The underside of a delivery robot's frame has to be closed against stones and spray between two cross plates, whose lower edges lie 46 to 56 and 370 to 380 mm behind the front axle and have M5 threads in their middles, 80 and 180 mm to each side; the side plates end 223 mm from the centre line, and at the first cross plate a bearing hub hangs down, up to 48 mm to each side and back to 59 mm. An electrics box, centred at 213 mm, must be reached from below: its rim is 250 x 190 mm with 11 mm corners, its 258 x 198 mm ledge rests on top, and eight M4 screws come up into it at 132 by 44 and 42 by 102 mm from its centre. A brake resistor, which sheds about 150 W on a descent, also stands on top, on four M4 screws 92 x 44 mm apart around a point at 205 mm and 142 mm to the left, looking back from the front axle. Two plastic skids, 20 mm wide, run beneath the sheet from cross plate to cross plate, on the threads at 180 mm, and touch only if the robot grounds. 40 sheets are needed a year.

Hardly any weight rests here while the skids clear the steps, though a hard grounding can dent the sheet; but the resistor's heat has to go somewhere. A flat aluminium sheet closes the frame and takes up that heat, mostly in the 127.6 mm strip beside the hatch where the resistor stands, since only two narrow strips lead round to the other side. With the loaded robot's 80 kg, a storey of 3 m gives at most 2.4 kJ, which warms that strip's 0.23 kg by about 12 K. Many storeys on end add up, so the sheet's temperature has to be measured on the longest descent with a full battery. It's 2 mm thick, laser-cut, with no folds.

The sheet measures 334 by 446 mm and so covers the lower edges of cross and side plates. A notch 98 mm wide and 14 mm deep passes the bearing hub with 1 mm to spare. The hatch is 250.8 by 190.8 mm, 0.4 mm clear of the box's rim all round, and leaves 3.6 mm under its ledge for a bed of sealant. The narrowest strip, behind the notch, is still 27.6 mm wide.

Eight 5.5 mm holes meet the frame's threads and eight of 4.5 mm pass the box's screws. The four holes for the resistor are 5.4 mm and take clinch nuts, because 2 mm of aluminium is too thin for an M4 thread.

CAD program (build123d, mm):

```python
"""Belly plate, its underside on z = 0; x counts back from the front axle, and y to the left as one looks that way."""

from functools import cache
from build123d import *

CLEAR = {3: 3.4, 4: 4.5, 5: 5.5, 6: 6.6, 8: 9}
CLINCH = {4: (7.9, 2, 5.4), 5: (8.7, 2, 6.4), 6: (11, 4, 8.7)}  # body, height, shank
FRAME_Y = 223
CROSS_T = 10
BULKHEAD_X = 46
MID_X = 370
BELLY_T = 2
BELLY_SCREW_Y = 80
SKID_Y = 180
CUP_L = 13
CUP_FLANGE = 70
SERVO_HOLES = (92, 44)
CHOPPER_AT = (205, 142)
CASE = (244, 184, 100)
CASE_X = 213
CASE_R = 8
CASE_RIM = (-5, 3)
LID_SCREWS = [(CASE_X + sx * x, sy * y) for x, y in ((CASE[0] / 2 + 10, 44), (42, CASE[1] / 2 + 10)) for sx in (-1, 1) for sy in (-1, 1)]
SIDES = (-1, 1)


def corners(across, along):
    return [(sx * across / 2, sy * along / 2) for sx in SIDES for sy in SIDES]


def outline(points, radius=0):
    """A polygon; a third number, or radius, rounds a corner."""
    flat = [p[:2] for p in points]
    turns_left = sum(a[0] * b[1] - a[1] * b[0] for a, b in zip(flat, flat[1:] + flat[:1])) > 0
    with BuildSketch() as shape:
        Polygon(*(flat if turns_left else flat[::-1]), align=None)
        for x, y, *own in points:
            if r := own[0] if own else radius:
                fillet(shape.vertices().sort_by_distance((x, y, 0))[0], r)
    return shape.sketch


def window(x0, y0, x1, y1, radius=12):
    return outline([(x0, y0), (x1, y0), (x1, y1), (x0, y1)], radius)


def round_holes(d, points):
    with Locations(*points):
        Circle(d / 2, mode=Mode.SUBTRACT)


def about(centre, size, radius):
    return window(centre[0] - size[0] / 2, centre[1] - size[1] / 2, centre[0] + size[0] / 2, centre[1] + size[1] / 2, radius)


BELLY_ENDS = (BULKHEAD_X + CROSS_T / 2, MID_X + CROSS_T / 2)
CHOPPER_SCREWS = [(CHOPPER_AT[0] + x, CHOPPER_AT[1] + y) for x, y in corners(*SERVO_HOLES)]


def case_plan(grown):
    """The power box from above, grown by so much all round."""
    return about((CASE_X, 0), (CASE[0] + 2 * grown, CASE[1] + 2 * grown), CASE_R + grown)


@cache
def make_belly_plate():
    front, back, lobe = BULKHEAD_X, MID_X + CROSS_T, CUP_FLANGE / 2 + 14
    half = [(back, FRAME_Y), (front, FRAME_Y), (front, lobe), (front + CUP_L + 1, lobe)]
    with BuildPart() as plate:  # closes the frame from side plate to side plate, round the power box's hatch
        with BuildSketch():
            add(outline(half + [(x, -y) for x, y in reversed(half)], 4))
            add(case_plan(CASE_RIM[1] + 0.4), mode=Mode.SUBTRACT)
            round_holes(CLEAR[5], [(x, s * y) for x in BELLY_ENDS for s in SIDES for y in (BELLY_SCREW_Y, SKID_Y)])
            round_holes(CLEAR[4], LID_SCREWS)
            round_holes(CLINCH[4][2], CHOPPER_SCREWS)
        extrude(amount=BELLY_T)
    return plate.part


result = make_belly_plate()
```
